A drone's body is two flat plates, 28 mm apart, with walls between them. One wall also carries the two radio aerials. Datum: the middle of the wall's length, on the lower plate's upper face.

Requirements:
- Close the side between the plates. Both have slots at ±24 mm, 1.8 mm wide, with a straight length of 10.1 mm. The upper plate is 1.5 mm thick, the lower 2.5 mm.
- Stand loose in the slots; the plates are screwed together elsewhere.
- Arm fittings, with their latches drawn back, leave 101 mm of length.
- Hold two aerial sockets at ±32 mm, 17 mm up. Each has a 6.35 mm thread that reaches 11 mm from the inner face, an 8 mm hexagon flange inside and a 1.8 mm nut outside. The aerial needs the last 5 mm of thread.
- Bear the knocks on an 11 g aerial, 126 mm long.
- Dry outdoor use; 200 a year.

The wall carries no flight load, so light sheet will do: 1.5 mm phenolic laminate, cut on a router. With the nut it takes 3.3 mm of the socket's thread, which leaves more than the 5 mm that the aerial needs.

The panel is 98 x 28 mm, clear of the arm fittings at both ends. Two tabs on each long edge, 10 mm wide and 1.5 mm high, locate it without screws. They end flush with the upper plate and stay inside the lower one. A router leaves a round inner corner, which would hold the wall off the plate, so each tab root has a relief of 1 mm radius.

The socket holes are 6.5 mm, which gives the thread 0.15 mm of play. The nut clamps the laminate between itself and the flange.

The part in CadQuery (millimetres):

```python
"""Aerial wall. The origin is the middle of the panel, 14 mm above the datum, and Y points up.

FLOOR_Z, WALL_Z and PORT_Z are heights above the ground; FLOOR_Z is the datum's.
"""

import cadquery as cq

SHEET = 1.5
BODY_GAP = 28
FLOOR_Z = 252.5
WALL_L = 98
WALL_TABS = (-24, 24)
TAB_W = 10
TAB_RELIEF = 2
WALL_Z = FLOOR_Z + BODY_GAP / 2
PORT_Z = WALL_Z + 3
AERIAL_XS, AERIAL_HOLE = (-32, 32), 6.5  # radio control and telemetry


def wall_panel(length, height, tabs):
    """A wall with tabs on both long edges and a relief at each tab's root."""
    blank = cq.Workplane("XY").rect(length, height).extrude(SHEET)
    tab_strips = (
        cq.Workplane("XY")
        .pushPoints([(x, 0) for x in tabs])
        .rect(TAB_W, height + 2 * SHEET)
        .extrude(SHEET)
    )
    reliefs = (
        cq.Workplane("XY")
        .pushPoints([(x + i * (TAB_W + TAB_RELIEF) / 2, j * height / 2) for x in tabs for i in (-1, 1) for j in (-1, 1)])
        .circle(TAB_RELIEF / 2)
        .extrude(SHEET)
    )
    return blank.union(tab_strips).cut(reliefs)


aerial_holes = (
    cq.Workplane("XY")
    .pushPoints([(x, PORT_Z - WALL_Z) for x in AERIAL_XS])
    .circle(AERIAL_HOLE / 2)
    .extrude(SHEET)
)

result = wall_panel(WALL_L, BODY_GAP, WALL_TABS).cut(aerial_holes)
```
